This part carries the camera, motor and electronics inside a sealed, dry camera head, and fits to the head's hub. Two are needed a year.

Datum: head axis z, camera axis z = 0, x toward the window.
- Hub face at z 28, from radius 53 outward: M3 threads on radius 57 at 30, 150 and 270 degrees; 3 mm dowels at 210 and 330. The drum's bore is 124.
- Camera with lens, 340 g: side face at z 18, M3 threads at x -30 and 10, y ±15.
- Gear motor, 22 across, face at z 24, on (0, 43.2): 10 pilot, three M2 threads on radius 8.5 at 30, 150 and 270 degrees. It gives 2 N m.
- Angle sensor on the z 28 face, M2 threads at (±7, -27). A second one, 8 x 8, is glued to that face at (-18, -27). Their two 2 mm leads pass at (-17, -44).
- Circuit board on four M3 spacers at (±29.5, 27) and (±29.5, -39); leak probe, M3, at (36, 40).
- Two 4 mm leads come through on the axis and turn toward -x. A 3 mm lead passes at (17, -44), in a rubber grommet for a 14 mm hole in 4 mm plate; the grommet's lip, 14.6 across, stands 1 above the z 28 face.

Camera, motor and electronics hang from one plate, so they are built up on the bench and go into the head together. The hub's face and the motor's face are 4 apart, which sets the thickness. A disc 121 across fits the drum with 1.5 all round.

Two dowels set the motor's centre, and with it the gear mesh, and the camera's direction. The screws then only clamp. The motor's 2 N m puts 2 / (3 x 0.0085) = 78 N on each M2 screw.

The camera sits 6 below the plate, so four 9 mm bosses reach down to it. A 13 wide slot along x lets the leads pass from the axis and turn. Two 14 mm holes stand at x ±17, y -42, the one at x 17 for the third lead in its grommet, the other for the angle sensors' leads. Centred on its lead at y -44, the grommet's lip would reach radius 47.2 + 7.3 = 54.5 and be pinched under the hub's face, which begins at 53, so the plate might not seat flat. At y -42 the lip ends at radius 45.3 + 7.3 = 52.6, 0.4 inside that face. The leads then pass 2 off the holes' middles; the grommet's bore is 9, which leaves the 3 mm lead 4.5 - 2 - 1.5 = 1 to spare. The spacers and the probe screw straight into tapped holes. It is milled from 6061-T6, bosses and plate in one, and left uncoated because the head is dry.

The model, in FreeCAD:

```python
"""Camera holder."""

import math

import FreeCAD as App
import Part
from FreeCAD import Vector

CLEAR = {2: 2.4, 3: 3.4, 4: 4.5, 5: 5.5, 6: 6.6, 8: 9}
DOWEL_D = 3
UP = Vector(0, 0, 1)
DOWN = Vector(0, 0, -1)
BOTH = (-1, 1)


def ring_of(radius, count, first=0, z=0):
    """Points evenly round the z axis."""
    return [(radius * math.cos(a), radius * math.sin(a), z) for k in range(count) for a in [math.radians(first + 360 * k / count)]]


HOLDER_FACE, HOLDER_THICK, HOLDER_R = 28, 4, 60.5
HOLDER_BACK = HOLDER_FACE - HOLDER_THICK
HOLDER_HOLES, HOLDER_DOWELS = ring_of(57, 3, 30, HOLDER_FACE), ring_of(57, 3, 90, HOLDER_FACE)[1:]
MODULE = 0.8
PINION_TEETH = 18
WHEEL_TEETH = 90
MOTOR_Y = MODULE * (PINION_TEETH + WHEEL_TEETH) / 2
MOTOR_PILOT = 10
MOTOR_HOLES = ring_of(8.5, 3, 30)
CAMERA_SIDE = 18
CAMERA_HOLES, CAMERA_BOSS_D = [(x, s * 15) for x in (-30, 10) for s in BOTH], 9
HOLDER_SLOT, HOLDER_WINDOW, HOLDER_WINDOW_D = (-46, 4, 13), (17, -42), 14  # cable ways: from, to, width; the grommet's lip stays inside the hub's face
HALL_HOLES = [(s * 7, -27) for s in BOTH]
HEAD_PROBE = (36, 40)
HEAD_BOARD_Y = -6
HEAD_BOARD_HOLES = [(sx * 29.5, sy * 33) for sx in BOTH for sy in BOTH]


def rod(points, d, length, way=UP):
    return [Part.makeCylinder(d / 2, length, Vector(*p), way) for p in points]


def drill(points, d, depth, way=DOWN):
    return rod(points, d, depth, way)


def level(points, z):
    return [(p[0], p[1], z) for p in points]


HEAD_SPACERS = [(x, y + HEAD_BOARD_Y) for x, y in HEAD_BOARD_HOLES]
HOLDER_MOTOR_HOLES = [(x, y + MOTOR_Y) for x, y, _ in MOTOR_HOLES]


def holder_openings():
    start, end, width = HOLDER_SLOT
    r = width / 2
    slot = Part.Wire([
        Part.LineSegment(Vector(start, -r, 0), Vector(end, -r, 0)).toShape(),
        Part.Arc(Vector(end, -r, 0), Vector(end + r, 0, 0), Vector(end, r, 0)).toShape(),
        Part.LineSegment(Vector(end, r, 0), Vector(start, r, 0)).toShape(),
        Part.Arc(Vector(start, r, 0), Vector(start - r, 0, 0), Vector(start, -r, 0)).toShape(),
    ])
    windows = [HOLDER_WINDOW, (-HOLDER_WINDOW[0], HOLDER_WINDOW[1])]
    return [Part.Face(slot).extrude(UP * HOLDER_FACE)] + rod(level(windows, 0), HOLDER_WINDOW_D, HOLDER_FACE)


plate = Part.makeCylinder(HOLDER_R, HOLDER_THICK, Vector(0, 0, HOLDER_BACK))
bosses = rod(level(CAMERA_HOLES, CAMERA_SIDE), CAMERA_BOSS_D, HOLDER_BACK - CAMERA_SIDE)
part = plate.multiFuse(bosses).removeSplitter()

cuts = holder_openings()
cuts += drill(level(CAMERA_HOLES, HOLDER_FACE) + HOLDER_HOLES, CLEAR[3], HOLDER_FACE)
cuts += drill(HOLDER_DOWELS, DOWEL_D + 0.03, HOLDER_THICK)
cuts += drill([(0, MOTOR_Y, HOLDER_FACE)], MOTOR_PILOT, HOLDER_THICK)
cuts += drill(level(HOLDER_MOTOR_HOLES + HALL_HOLES, HOLDER_FACE), CLEAR[2], HOLDER_THICK)
cuts += drill(level(HEAD_SPACERS + [HEAD_PROBE], HOLDER_FACE), 3, HOLDER_THICK)

result = part.cut(cuts).removeSplitter()
Part.show(result)
```
